Design the inner end of a drone's folding arm. Let x be the arm tube's axis, pointing outward, with the origin beside the hinge. The 10 mm hinge pin crosses at y -24 and leans 7 degrees outward at the top; it runs in two flanged bushes, 12 mm outside and 9 mm long, with 1 mm flanges, between fork cheeks 46.1 mm apart, which disc springs on the pin press onto the flanges with 4.5 kN. The fork's flat stop lies 25 mm behind the pin. The tube is 50 mm outside and starts at x 42. A latch cam of 10 mm radius presses inward with 900 N at y 42, about 37 mm outward of the pin, drawn by an M6 bolt. A 6 x 18 mm sensor must face the lever at x 77, z -9.5. An 11 mm cable passes the hinge and must bend through 135 degrees. The rotor lifts 306 N at x 688. Outdoors and wet; 3,000 a year.

Everything the arm carries passes through this piece: 211 N m at the hinge. It is forged in 6061-T6, then the lugs, latch seat and tube socket are machined. The knuckle is 44 mm wide, which leaves room for the bush flanges. A 22 mm slot splits it into two 11 mm ears and lets the cable swing as the arm folds. The springs' 4.5 kN bends each ear over the 18 mm from the pin to the slot's end: 81 N m, or about 100 MPa if 40 mm of its width carries it, under half of the alloy's yield of 240 MPa.

The socket is 70 mm deep with a 50.2 mm bore, so 0.1 mm of glue surrounds the tube, and its wall is 3.9 mm. Bending presses that joint at up to about 5 MPa. A cross hole at x 92 takes an M5 bolt as a second hold. The cam lands in a shallow hollow of 20 mm radius, which keeps it on its lug, and a 7 mm slot lets the latch bolt swing in from the side.

The part in CadQuery (millimetres):

```python
"""Front left root."""

import math
import cadquery as cq

FORGE_DRAFT = 3
CLEAR = {2.9: 3.4, 3: 3.4, 4: 4.5, 5: 5.5, 6: 6.6, 8: 8.4}  # clearance holes by screw
SIDES = (1, -1)
STOCK, FORGE_R = 1.5, 2
HINGE_SIDE = 24
SKEW = {"front": -7, "rear": 11}
FORK_BACK = 25
BUSH_D = 12
CABLE_BORE = 24
ROOT_PLAN = [(-31.5, -23, 5), (38, -23, 5), (38, 26, 5), (25, 36.3, 8), (-12, 36.3, 8), (-31.5, 8, 6)]
ROOT_LUG, ROOT_LUG_H = [(21, -52, 4), (44, -52, 4), (44, -16, 4), (21, -16, 4)], 36
ROOT_BLANK_H, ROOT_W, ROOT_SHOULDER, ROOT_SLOT, ROOT_SLOT_END = 60, 44, 25, 22, 18
SOCKET_D, SOCKET_FROM, SOCKET_FLOOR, SOCKET_TO, SOCKET_BORE, ROOT_BOLT_AT = 58, 30, 42, 112, 50.2, 92
HALL = (6, 18)
HALL_AT = 78
LATCH_Y = -66
LATCH_FACE = 38
LATCH_FACE_FLOOR = -54
LATCH_SLOT = 7
CAM_R = 10
CAM_PAST = 1
CAM_SEAT_R, CAM_SEAT_DEPTH, CAM_SEAT_FLOOR = 20, 1, -11
CAM_SEAT = (LATCH_FACE - CAM_SEAT_DEPTH + CAM_SEAT_R, LATCH_Y - CAM_PAST)


def tan(degrees):
    return math.tan(math.radians(degrees))


def outline(points):
    """Sketch of a polygon; the third number rounds that corner."""
    drawn = cq.Sketch().polygon([p[:2] for p in points + points[:1]])
    for x, y, radius in points:
        corner = cq.selectors.NearestToPointSelector((x, y, 0))
        drawn = drawn.vertices(corner).fillet(radius).reset()
    return drawn


def block(xs, ys, zs, frame="XY"):
    """A box between two x, two y and two z of a frame."""
    return (
        cq.Workplane(frame)
        .pushPoints([(sum(xs) / 2, sum(ys) / 2, sum(zs) / 2)])
        .box(abs(xs[1] - xs[0]), abs(ys[1] - ys[0]), abs(zs[1] - zs[0]))
    )


FAR = 200


def forged(plan, height):
    """A lump of a forging: drafted both ways from the parting, with round edges."""
    return (
        cq.Workplane("XY")
        .placeSketch(plan)
        .extrude(height / 2, taper=FORGE_DRAFT)
        .faces(">Z")
        .edges()
        .fillet(FORGE_R)
        .mirror("XY", union=True)
    )


def knuckle_frame(end):
    """The hinge in an arm root's coordinates, whose x is the tube's axis."""
    skew = math.radians(-SKEW[end])
    return cq.Plane(
        origin=(0, HINGE_SIDE, 0),
        xDir=(math.cos(skew), 0, -math.sin(skew)),
        normal=(math.sin(skew), 0, math.cos(skew)),
    )


def sensor_seat(end):
    """On a root's socket, under the shut lever; its normal runs into the tube."""
    knuckle = knuckle_frame(end)
    at = knuckle.toWorldCoords((HALL_AT, -(HINGE_SIDE + SOCKET_D / 2), 0))
    return cq.Plane(origin=at, xDir=knuckle.xDir, normal=(0, 1, 0))


def root_forging():
    mouth, lean = SOCKET_TO + 2 * STOCK, SOCKET_D * tan(FORGE_DRAFT)
    ends = (
        cq.Workplane("XZ")
        .polyline([(SOCKET_FROM, 0), (SOCKET_FROM + lean, -SOCKET_D), (mouth - lean, -SOCKET_D),
                   (mouth, 0), (mouth - lean, SOCKET_D), (SOCKET_FROM + lean, SOCKET_D)])
        .close()
        .extrude(SOCKET_D, both=True)
    )
    return (
        cq.Workplane("YZ")
        .circle(SOCKET_D / 2)
        .extrude(FAR)
        .intersect(ends)
        .union(forged(outline(ROOT_PLAN), ROOT_BLANK_H))
        .union(forged(outline(ROOT_LUG), ROOT_LUG_H))
    )


def arm_root(end):
    knuckle, wide = knuckle_frame(end), (-FAR, FAR)
    bore = SOCKET_BORE / 2

    part = root_forging().cut(block((-FAR, -FORK_BACK), wide, wide, knuckle))
    for side in SIDES:
        part = part.cut(block((-FAR, ROOT_SHOULDER), wide, (side * ROOT_W / 2, side * FAR), knuckle))
    part = (
        part.cut(block((-FAR, ROOT_SLOT_END), wide, (-ROOT_SLOT / 2, ROOT_SLOT / 2), knuckle))
        .cut(block((LATCH_FACE, FAR), (-FAR, LATCH_FACE_FLOOR), wide, knuckle))
        .cut(block(wide, (-FAR, LATCH_Y + 3), (-LATCH_SLOT / 2, LATCH_SLOT / 2), knuckle))
        .cut(block((SOCKET_TO, FAR), wide, wide))
        .cut(cq.Workplane(knuckle).circle(BUSH_D / 2).extrude(ROOT_W, both=True))
    )

    socket = (
        cq.Workplane("XY")
        .polyline([(ROOT_SLOT_END - 6, 0), (SOCKET_TO, 0), (SOCKET_TO, bore + 0.8), (SOCKET_TO - 0.8, bore), (SOCKET_FLOOR, bore),
                   (SOCKET_FLOOR, CABLE_BORE / 2), (ROOT_SLOT_END - 6, CABLE_BORE / 2)])
        .close()
        .revolve(360, (0, 0, 0), (1, 0, 0))
    )
    bolt = cq.Workplane("XY").moveTo(ROOT_BOLT_AT, 0).circle(CLEAR[5] / 2).extrude(SOCKET_D, both=True)
    hall = cq.Workplane(sensor_seat(end)).circle((HALL[0] + 0.1) / 2).extrude(HALL[1])

    # the hollow that keeps the cam on its lug
    cam_seat = (
        cq.Workplane(knuckle)
        .workplane(offset=CAM_SEAT_FLOOR)
        .moveTo(*CAM_SEAT)
        .circle(CAM_SEAT_R)
        .extrude(ROOT_W)
        .intersect(block(wide, (CAM_SEAT[1] - CAM_R, CAM_SEAT[1] + CAM_R), wide, knuckle))
    )
    return part.cut(socket).cut(bolt).cut(hall).cut(cam_seat)


result = arm_root("front").mirror("XZ")
```
